Below the chest shell of a humanoid robot, a dark band closes the trunk in front and at the sides.

Heights are above the hip axis, depths forward from the seam with the back shell, in mm:
- Outer skin, continuing the chest's: half width 119 and depth 82 at height 106; 123 and 87 at height 150. Lower edge rounded by 14.
- Chest's lower edge, seen from the front: level at height 113 out to 90 each side, then rising in a straight line toward (160, 201), with a 50 radius between. The chest's wall is 2.5 thick.
- Pelvis: keep above a plane that passes depth 47 at height 97 and rises 40 degrees toward the back.
- The band comes off together with the chest, forward.
- It carries only itself and a careless hand.
- The colour must survive scratches.
- 500 a year.

The colour differs from the chest's, so the band is its own moulding, in PC-ABS coloured right through: a scratch doesn't show as it would in paint. It is bonded to the chest and leaves with it.

The skin is 2.5 mm thick, like its neighbour's, with 1.5 degrees of draft, and 1 degree on the floor, in the forward direction in which it leaves the mould. In front the band is only a low lip that turns under the trunk as a floor. At the sides it climbs with the chest's edge, and its lower edge is cut along the sloping plane over the pelvis.

A bare butt joint would be too weak for a careless hand, above all along the 190 mm in front: 50 N upward on the floor's back edge, 45 mm behind the joint, is 2250 N mm, which on some 90 mm of a 3 mm wide bond would make about 17 MPa, where 10 MPa is already much for adhesive on an edge. The whole band, floor included, is therefore 1.5 mm thicker inside, 4 mm in all, and this layer runs on 7 mm behind the chest along the whole joint as a flange for the adhesive: up to height 120 in front, and higher at the corners, where the chest's edge climbs.

The joint in front cuts the rounded edge aslant, so that bond and flange together are some 5 mm wide there, and the same hand makes 2250 / (90 x 5² / 6) = 6 MPa. The flange alone, 1.5 mm thick, would have to bear 2250 / (90 x 1.5² / 6) = 67 MPa, which is too much for PC-ABS. The gap of 0.1 mm that is left at the visible joint must therefore be filled with adhesive too.

The model, in FreeCAD:

```python
"""Belly band. x is the height above the hip axis, z the depth forward from the seam with the back shell, y runs across."""

import math
import FreeCAD as App
import Part
from FreeCAD import Vector

FACE_Z = 19  # the mounting face
COLLAR_T = 11
HIP_TILT = 40
YAW_Y = 118
YAW_Z = 59
HIP_PLATE_R = 67
HIP_PLATE_T = 4
PELVIS_TOP = YAW_Z + FACE_Z + COLLAR_T + 0.5
HIP_PLATE_TOP = PELVIS_TOP + HIP_PLATE_T
SEAM_Y = 15
SHELL_WALL = 2.5
DRAFT = 1.5
SEAM_GAP = 0.1
TRUNK_ROWS = [(106, 119, 82), (150, 123, 87), (215, 123, 90), (285, 122, 91), (345, 130, 88), (385, 133, 81), (423, 131, 74)]  # height, half width, front
TRUNK_ENDS = dict(start=14, end=20)
TRUNK_FULLNESS = 4.5
END_CUT, END_DRAFT = 0.5, 1
BIB = [(113, 90, 50), (201, 160, 0), (490, 160, 0)]  # height, half width, corner radius of the chest's lower edge, above the belly band
LAP, LAP_T = 7, 1.5  # the flanges on which chest, belly band and collar are bonded


def outline(corners, z):
    """A wire at height z through (x, y, radius) corners."""
    points = [Vector(x, y, z) for x, y, _ in corners]
    count = len(points)
    turns = []
    for k, p in enumerate(points):
        r = corners[k][2]
        if not r:
            turns.append((p, p, p))
            continue
        u = (points[k - 1] - p).normalize()
        v = (points[(k + 1) % count] - p).normalize()
        half = u.getAngle(v) / 2
        reach = r / math.tan(half)
        turns.append((p + u * reach, p + (u + v).normalize() * (r / math.sin(half) - r), p + v * reach))
    edges = []
    for k, (a, middle, b) in enumerate(turns):
        if corners[k][2]:
            edges.append(Part.Arc(a, middle, b).toShape())
        edges.append(Part.LineSegment(b, turns[(k + 1) % count][0]).toShape())
    return Part.Wire(edges)


def spline(points, start, end):
    """The cubic spline through points at parameters 0, 1, 2..., with start and end as its end derivatives."""
    second, last_but_one = points[0] + start / 3, points[-1] - end / 3
    inner = [p * 6 for p in points[1:-1]]
    inner[0] = inner[0] - second * 1.5
    inner[-1] = inner[-1] - last_but_one * 1.5
    diagonal = [3.5] + [4.0] * (len(inner) - 2) + [3.5]
    for k in range(1, len(inner)):
        inner[k] = inner[k] - inner[k - 1] / diagonal[k - 1]
        diagonal[k] -= 1 / diagonal[k - 1]
    inner[-1] = inner[-1] / diagonal[-1]
    for k in range(len(inner) - 2, -1, -1):
        inner[k] = (inner[k] - inner[k + 1]) / diagonal[k]
    poles = [points[0], second, *inner, last_but_one, points[-1]]
    curve = Part.BSplineCurve()
    curve.buildFromPolesMultsKnots(poles, [4] + [1] * (len(points) - 2) + [4], [float(k) for k in range(len(points))], False, 3)
    return curve


def section(x, half, z1, n, mid, slope):
    """The outline across X at x, above mid: half the width at height mid, z1 high. n: 2 an ellipse, 3 full, 6 nearly square. It leans in from mid by slope, the draft."""
    high = z1 - mid
    lean = min(slope * high, 0.6 * half)
    fine = []
    for k in range(401):
        t = k * math.pi / 400
        rise = abs(math.sin(t)) ** (2 / n) if 0 < k < 400 else 0
        fine.append(Vector(x, (half - lean * rise) * math.copysign(abs(math.cos(t)) ** (2 / n), math.cos(t)), mid + high * rise))
    run = [0]
    for a, b in zip(fine, fine[1:]):
        run.append(run[-1] + (b - a).Length)
    points, i = [fine[0]], 0
    for k in range(1, 12):
        s = run[-1] * k / 12
        while run[i + 1] <= s:
            i += 1
        points.append(fine[i] + (fine[i + 1] - fine[i]) * ((s - run[i]) / (run[i + 1] - run[i])))
    points.append(fine[-1])
    start, end = [Vector(0, -lean, way * high).normalize() * (run[-1] / 12) for way in (1, -1)]
    return Part.Wire([spline(points, start, end).toShape(), Part.LineSegment(points[-1], points[0]).toShape()])


def rounded(row, depth):
    """Rows that close the end row over depth, flat with an edge of that radius."""
    x, half, high = row
    out = []
    for f in (0.12, 0.2, 0.3, 0.4, 0.5, 0.6, 0.7, 0.8, 0.87, 0.93, 0.97, 0.99, 1):
        edge = abs(depth) * (1 - f)
        out.append((x + depth * (1 - math.sqrt((1 - f * f) / (1 - 0.12 ** 2))), half - edge, high - edge))
    return out


def even(rows):
    """Rows at even steps, on curves that pass through the given ones and never overshoot them: a loft through uneven sections bulges."""
    steps = [math.hypot(b[0] - a[0], max(abs(v - u) for u, v in zip(a[1:], b[1:]))) for a, b in zip(rows, rows[1:])]
    rates = [[(v - u) / h for u, v in zip(a, b)] for a, b, h in zip(rows, rows[1:], steps)]
    slopes = [rates[0], *([2 * p * q / (p + q) if p * q > 0 else 0 for p, q in zip(a, b)] for a, b in zip(rates, rates[1:])), rates[-1]]
    out, count = [], min(max(round(sum(steps) / 15), 20), 40)
    for i in range(count):
        s, k = i * sum(steps) / (count - 1), 0
        while k < len(steps) - 1 and s > steps[k]:
            s, k = s - steps[k], k + 1
        t, h = s / steps[k], steps[k]
        out.append([(1 + 2 * t) * (1 - t) ** 2 * a + t * (1 - t) ** 2 * h * p + t * t * (3 - 2 * t) * b + t * t * (t - 1) * h * q for a, b, p, q in zip(rows[k], rows[k + 1], slopes[k], slopes[k + 1])])
    return out


def laid(rows, wall, start, end):
    def slope(k, i):
        a, b = rows[max(k - 1, 0)], rows[min(k + 1, len(rows) - 1)]
        return (b[i] - a[i]) / (b[0] - a[0])

    inside = [(r[0], *(r[i] - wall * math.hypot(1, slope(k, i)) for i in (1, 2))) for k, r in enumerate(rows)]
    first = (inside[0][0] + wall, *inside[0][1:])
    last = (inside[-1][0] - wall, *inside[-1][1:])
    return even([*rounded(first, max(start - wall, 1)), *inside[1:-1], *rounded(last, -max(end - wall, 1))[::-1]])


def half_body(rows, wall, start, end):
    """A smooth solid along X through (x, half width, height) rows, or with a wall the room inside it. It reaches a little below z = 0."""
    rows = laid(rows, wall, start, end)
    mid = -2 if wall else -1
    wires = []
    for k, r in enumerate(rows):
        a, b = rows[max(k - 1, 0)], rows[min(k + 1, len(rows) - 1)]
        steep = min(math.hypot(1, abs(b[1] - a[1]) / (b[0] - a[0])), 4)
        wires.append(section(*r, TRUNK_FULLNESS, mid, math.tan(math.radians(DRAFT)) * steep))
    return Part.makeLoft(wires, True, False, False, 8)


def prism_across(corners):
    """A prism along Y over (x, z) corners."""
    points = [Vector(x, -200, z) for x, z in corners]
    return Part.Face(Part.makePolygon([*points, points[0]])).extrude(Vector(0, 400, 0))


def trunk_half(wall=0.0):
    """The front half of the trunk, or with a wall the room inside it. Its lower end has draft."""
    x, lean = TRUNK_ROWS[0][0] + wall + END_CUT, math.tan(math.radians(END_DRAFT))
    low, high = -10 if wall else 0, 150
    kept = prism_across([(x + low * lean, low), (500, low), (500, high), (x + high * lean, high)])
    return half_body(TRUNK_ROWS, wall, **TRUNK_ENDS).common(kept)


def across(rows, gap, slope):
    """A prism along z over (height, half width, corner radius) rows, which hold at the chest's face."""
    wires = []
    for z in (-3, 100):
        grow = gap + (75 - z) * math.tan(math.radians(slope))
        half = [(x - grow * (k == 0), y + grow, r) for k, (x, y, r) in enumerate(rows)]
        wires.append(outline([*half, *[(x, -y, r) for x, y, r in reversed(half)]], z))
    return Part.makeLoft(wires, True, True)


PELVIS_FRAME = App.Placement(Vector(0, -SEAM_Y, 0), App.Rotation(Vector(1, 0, 0), HIP_TILT))


def under_hip_plate():
    """All that lies below the hip plate, in the front shell's frame."""
    edge = [PELVIS_FRAME.multVec(Vector(0, y, HIP_PLATE_TOP + 1)) for y in (YAW_Y - 80, YAW_Y + HIP_PLATE_R + 6)]
    (x0, z0), (x1, z1) = [(p.z, -p.y) for p in edge]
    behind = math.copysign(120, z1)
    return prism_across([(x0, z0), (x1, z1), (x1 + 4, behind), (x0, behind)])


def belly_band():
    """The flange's layer lines all of it, floor included, so that the flange runs along the whole joint."""
    shell = trunk_half().cut(trunk_half(SHELL_WALL + LAP_T))
    edge = across(BIB, -LAP, 1)
    step = across(BIB, SEAM_GAP, -1).cut(trunk_half(SHELL_WALL))
    for opening in (edge, under_hip_plate(), step):
        shell = shell.cut(opening)
    return shell.removeSplitter()


result = belly_band()
Part.show(result)
```
